Swimmers cling to a soft body on the deck of a rescue boat. This part is its outer skin; rigid buoyancy foam is poured into it, and a cloth cover goes over it. 200 a year.

Datum: x aft from a point 6 mm ahead of the deck's bow; z up from the keel.
- Deck: top at z 137.7, 356 mm wide, stern at x 1,276. In plan the bow is two arcs of 865 mm radius, the quarters 66 mm.
- Skin and filling together: at least 49 litres. Top no higher than z 350.
- Metal plates, 24 x 58 x 5 mm, lie under the cover at x 385 and 1,001, and clamp camera and radio.
- A cable bush (16 mm outside, squeezed in), an aerial riser (11 mm) and a flag socket (12 mm) pass through the top at x 562, 587 and 1,106.
- From below, the deck's hatch (up to z 177), a payload bay on top of it (420 x 180 x 44 mm) and a well for the camera's cable take about 10 litres out of the filling.
- Knocks from swimmers, surf and piers; sea water.

The skin must be soft outside and serve as the mould for its own filling. I expand it from closed-cell foam in a two-part mould that parts at the deck. The section is widest at its foot and the stern leans forward 8 degrees, so it draws straight out, but for the plates' pockets, where the soft foam gives.

It follows the deck's outline with 0.6 mm to spare, and rises to z 334. That encloses about 61 litres above the deck; less the 10 for hatch, bay and well, skin and filling come to about 51 litres. The underside is open for pouring.

The wall is 4 mm, enough to soften a knock while the filling carries the shape. Until that has set, the skin can't hold its shape alone: if the rising foam presses with only 5 kPa, a side curved to some 180 mm carries 5 x 180 / 4 = 225 kPa, and soft foam with a modulus near 1 MPa stretches by a fifth. So the skin must lie upturned in a rigid cradle of its outer shape while it is filled. The first 33 mm of the bow are solid, since that end hits piers. Under the plates and round the three holes the skin thickens to 13 mm.

The plates' pockets are 6 mm deep and narrow towards the mouth, so the soft foam grips the plates. The holes are 15 mm: clear of riser and socket, and 1 mm tight on the cable's bush.

The model, in FreeCAD:

```python
"""Float."""

import FreeCAD as App
import Part
from FreeCAD import Vector
from math import cos, hypot, radians, sin, sqrt, tan

LENGTH, BEAM = 1270, 356
BOW = 6  # x of the deck's bow
STERN = BOW + LENGTH
SHEER = 133  # underside of the hull's flange, on which the deck lies
HULL_WALL = 2.3
SHOULDER, BOW_ARC = 520, 865  # in plan, the bow is an arc that runs into the parallel sides here
DECK_WALL = 2.4
DECK_Z = SHEER + HULL_WALL
DECK_TOP = DECK_Z + DECK_WALL
CROWN = [(0, 141, 2), (33, 175, 2), (90, 213, 2.1), (157, 246, 2.2), (229, 277, 2.3), (296, 302, 2.4), (353, 316, 2.5), (455, 328, 2.6), (620, 334, 2.6), (700, 334, 2.6)]  # x, top, fullness
FLOAT_EASE = 0.6  # beyond the deck's edge
TAIL_LEAN, TAIL_R = 8, 65
FOAM_WALL, FOAM_PAD, PAD_MARGIN = 4, 13, 14  # a soft moulded skin, thicker under the fittings, poured full of buoyancy foam
CLOTH = 0.6
CAMERA_FOOT_X, POD_FOOT_X = 385, 1001
FOOT_L = 24
FOOT_W = 58
BACKING_T, BACKING_SINK = 5, 1
LEAD_X = 562
LEAD_HOLE = 13
MAST_X = 587
MAST_D = 11
STUB_X = 1106
STUB_D = 12


def faired(rows, x):
    """The values of a table at x, on a fair curve that never overshoots its rows."""
    if x >= rows[-1][0]:
        return rows[-1][1:]
    k = max(i for i, row in enumerate(rows) if row[0] <= x or i == 0)
    rates = [[(v - u) / (b[0] - a[0]) for u, v in zip(a[1:], b[1:])] for a, b in zip(rows, rows[1:])]
    slopes = [rates[0], *([2 * p * q / (p + q) if p * q > 0 else 0 for p, q in zip(a, b)] for a, b in zip(rates, rates[1:])), [0] * len(rates[0])]
    h = rows[k + 1][0] - rows[k][0]
    t = (x - rows[k][0]) / h
    return [(1 - t) ** 2 * ((1 + 2 * t) * a + t * h * p) + t * t * ((3 - 2 * t) * b + (t - 1) * h * q) for a, b, p, q in zip(rows[k][1:], rows[k + 1][1:], slopes[k], slopes[k + 1])]


def half_beam(x, inset=0):
    return BEAM / 2 - BOW_ARC + sqrt((BOW_ARC - inset) ** 2 - max(SHOULDER - x, 0) ** 2)


def girth(x, angle, grow=0):
    """A point of the float's section at x; the angle runs from the port sheer (0) over the top to starboard (180)."""
    top, full = faired(CROWN, x)
    rise = faired(CROWN, x + 1)[0] - top
    c, s = cos(radians(angle)), sin(radians(angle))
    r = (abs(c) ** full + abs(s) ** full) ** (-1 / full)
    return Vector(x, -half_beam(x, -FLOAT_EASE - grow) * r * c, SHEER + (top + grow * hypot(1, rise) - SHEER) * r * s)


def on_cover(x, angle, lift=0):
    """The placement that touches the cover there, lifted off it: X runs aft, Z out of the cloth."""
    aft = girth(x + 1, angle, CLOTH) - girth(x - 1, angle, CLOTH)
    over = girth(x, angle + 0.5, CLOTH) - girth(x, angle - 0.5, CLOTH)
    turn = App.Rotation(aft, over, aft.cross(over), "ZXY")
    return App.Placement(girth(x, angle, CLOTH) + turn.multVec(Vector(0, 0, lift)), turn)


def float_section(x, grow):
    arch = [girth(x, angle, grow) for angle in range(0, 181, 10)]
    curve = Part.BSplineCurve()
    curve.interpolate(Points=arch, Parameters=[float(i) for i in range(len(arch))])
    return Part.Wire([curve.toShape(), Part.makeLine(arch[-1], arch[0])])


def float_form(grow, nose=1):
    """The float's outer body, grown all round."""
    form = Part.makeLoft([float_section(x - grow, grow) for x in range(nose, STERN + 40, 30)], True, False, False, 8)
    tail = Part.makeBox(200, 2 * BEAM, 2 * BEAM, Vector(grow, -BEAM, -BEAM))
    tail.Placement = App.Placement(Vector(STERN + FLOAT_EASE, 0, SHEER), App.Rotation(Vector(0, 1, 0), -TAIL_LEAN))
    form = form.cut(tail).removeSplitter()
    end = max(form.Faces, key=lambda f: f.CenterOfMass.x)
    return form.makeFillet(TAIL_R + grow, [max(end.Edges, key=lambda e: e.CenterOfMass.z)])


def rectangle(length, width, z, r=0):
    """A centred rectangle at height z, with corners of radius r."""
    a, b = length / 2 - r, width / 2 - r
    corners = [Vector(a, b, z), Vector(-a, b, z), Vector(-a, -b, z), Vector(a, -b, z)]
    if r == 0:
        return Part.makePolygon(corners + corners[:1])
    arcs = [Part.makeCircle(r, p, Vector(0, 0, 1), 90 * i, 90 * i + 90) for i, p in enumerate(corners)]
    edges = []
    for arc, following in zip(arcs, arcs[1:] + arcs[:1]):
        edges += [arc, Part.makeLine(arc.Vertexes[-1].Point, following.Vertexes[0].Point)]
    return Part.Wire(edges)


FEET = [on_cover(x, 90) for x in (CAMERA_FOOT_X, POD_FOOT_X)]
TOP_HOLES = [(LEAD_X, LEAD_HOLE), (MAST_X, MAST_D + 2), (STUB_X, STUB_D + 1)]


def float_room():
    """The inside of the foam skin, which has pads under the fittings."""
    room = float_form(-FOAM_WALL, 30)
    inset = FOAM_PAD * tan(radians(20))
    for fore, aft in ((CAMERA_FOOT_X, CAMERA_FOOT_X), (LEAD_X, MAST_X), (POD_FOOT_X, STUB_X)):
        length, width = aft - fore + FOOT_L + 2 * PAD_MARGIN, FOOT_W + 2 * PAD_MARGIN
        pad = Part.makeLoft([
            rectangle(length - 2 * inset, width - 2 * inset, -FOAM_PAD, PAD_MARGIN - inset),
            rectangle(length, width, 0, PAD_MARGIN),
        ], True, True)
        pad.Placement = on_cover((fore + aft) / 2, 90, -CLOTH)
        room = room.cut(pad)
    return room


def float_pockets():
    """Seats for the backing plates."""
    pockets = []
    inset = 10 * tan(radians(12))
    for foot in FEET:
        pocket = Part.makeLoft([
            rectangle(FOOT_L + 1, FOOT_W + 1, 0),
            rectangle(FOOT_L + 1 - 2 * inset, FOOT_W + 1 - 2 * inset, 10),
        ], True, True)
        pocket.Placement = foot * App.Placement(Vector(0, 0, -CLOTH - BACKING_SINK - BACKING_T), App.Rotation())
        pockets.append(pocket)
    return pockets


foam = float_form(0)
foam = foam.cut(Part.makeBox(STERN + 100, 2 * BEAM, DECK_TOP, Vector(-50, -BEAM, 0)))
foam = foam.cut(float_room())
for pocket in float_pockets():
    foam = foam.cut(pocket)
for x, d in TOP_HOLES:
    foam = foam.cut(Part.makeCylinder(d / 2 + 1, 4 * FOAM_PAD, girth(x, 90) - Vector(0, 0, 2 * FOAM_PAD)))

result = foam.removeSplitter()
Part.show(result)
```
